- A quarter-turn catch that keeps a drone's raised arm from dropping while the aircraft stands on the ground. Thrust does not load it.
- Datum: its pivot, on top of a 1.5 mm deck. A 5 mm shoulder screw, 10 mm long with a 9 mm head, holds it down over a thin wave washer.
- The arm has a lug 16 mm wide that rises 7.5 mm above the deck. Its rounded outer face ends 19 mm from the pivot.
- The deck has an arc slot 4.4 mm wide on a 6.5 mm radius to end the turn, and two 2.8 mm holes on a 12 mm radius, 90° apart, for a bought M6 × 14 ball plunger.
- Four M3 screw heads, 5.7 mm wide and 1.65 mm high, stand on the deck 21 mm to either side of the pivot, 6 mm toward the lug and 8 mm away from it. The opened latch lies over two of them.
- Holding force: 60 N.
- Worked by a gloved finger outdoors, and seen at a glance.
- 180 needed a year.

A hook, a stop peg and a plunger seat in one small piece suit powder-printed PA12, dyed red so that an open latch shows.

The arm reaches 25 mm from the pivot. Its underside is cut away between 10 and 19.5 mm, up to a height of 9 mm, so it passes over the 7.5 mm lug. The 5.5 mm lip left at the end swings in front of the lug's outer face. It ends 2.2 mm above the deck, clear of the screw heads. At 60 N, about 4 mm below its root, a lip 14 mm wide sees about 3.5 MPa.

Lip and lug have a gap of 0.5 mm. The lug is printed too, and if the cut ended at 19 mm, with each part 0.3 mm off they would overlap by 0.6 mm. The pivot's play gives back only 0.15 mm, so the latch might not close. With the gap, 0.05 mm is left even then.

On the other side a boss carries the plunger at 12 mm radius. Nylon would not keep a fine M6 adjustment, so the boss has a hole for a brass insert. The usual M6 heat-set insert takes 8 mm; a 7 mm hole would be 1 mm too small. The boss is 14 mm wide, which leaves a 3 mm wall; at 12 mm it would be 2 mm. Its end reaches 19 mm from the pivot and swings past the nearest screw head with 0.6 mm to spare. The hub round the pivot rises 2 mm above the boss, right beside the hole, and the insert is wider than its hole. A 9.5 mm relief in the hub lets it in straight, and leaves 2 mm of wall round the screw's head. A 4 mm peg under the boss runs in the deck's slot and ends the turn.

The pivot bore is 5.3 mm, with a counterbore that sinks the screw's head and its wave washer. The top edge has a 1 mm chamfer for the finger.

The part in CadQuery (millimetres):

```python
"""Latch."""

import cadquery as cq

PLATE_T = 1.5
LATCH_GRIP = 19
LATCH_GAP = 0.5  # between lip and lug, which are both printed
LATCH_REACH = 25
LATCH_H = 17
DETENT_R = 12
PEG_R = 6.5
PEG_D = 4
PLUNGER_D = 6
INSERT_D, INSERT_L, INSERT_TOP = 8, 8, 15  # hole for its heat-set insert in the latch
INSERT_WALL, INSERT_ENTRY = 3, 9.5  # wall round the hole, and the relief above it


def bore(mouth, floor, d, lead=0.5):
    """A hole with a lead-in at its mouth."""
    lead_end = mouth + lead if floor > mouth else mouth - lead
    return (
        cq.Workplane("XZ")
        .polyline([(0, mouth), (d / 2 + lead, mouth), (d / 2, lead_end), (d / 2, floor), (0, floor)])
        .close()
        .revolve(360, (0, 0, 0), (0, 1, 0))
    )


grip = (
    cq.Workplane("XY", origin=(0, 0, 2.2))
    .polyline([(0, -7.5), (LATCH_REACH, -7), (LATCH_REACH, 7), (0, 7.5)])
    .close()
    .extrude(LATCH_H - 2.2)
    .edges("|Z")
    .fillet(2)
)
lug_path = cq.Workplane("XY").circle(LATCH_GRIP + LATCH_GAP).circle(10).extrude(9)
insert_boss = (
    cq.Workplane("XY")
    .center(-DETENT_R / 2, 0)
    .slot2D(DETENT_R + INSERT_D + 2 * INSERT_WALL, INSERT_D + 2 * INSERT_WALL)
    .extrude(INSERT_TOP)
)
peg = cq.Workplane("XY", origin=(-PEG_R, 0, 0)).circle(PEG_D / 2).extrude(0.2 - PLATE_T)

plunger_hole = cq.Workplane("XY", origin=(-DETENT_R, 0, 0)).circle((PLUNGER_D + 0.2) / 2).extrude(INSERT_TOP)
insert_top = cq.Workplane("XY", origin=(-DETENT_R, 0, INSERT_TOP))
insert_entry = insert_top.circle(INSERT_ENTRY / 2).extrude(LATCH_H - INSERT_TOP)
insert_hole = insert_top.circle(INSERT_D / 2).extrude(-(INSERT_L + 1))

latch = (
    cq.Workplane("XY")
    .circle(8)
    .extrude(LATCH_H)
    .union(grip)
    .faces(">Z")
    .edges()
    .chamfer(1)
    .cut(lug_path)  # passes over the arm's lug
    .union(insert_boss)
    .union(peg)
    .cut(plunger_hole)
    .cut(insert_entry)  # the insert passes the hub here
    .cut(insert_hole)
    .cut(bore(0, LATCH_H, 5.3))
    .cut(bore(LATCH_H, 9.45, 10.6))
)

result = latch
```
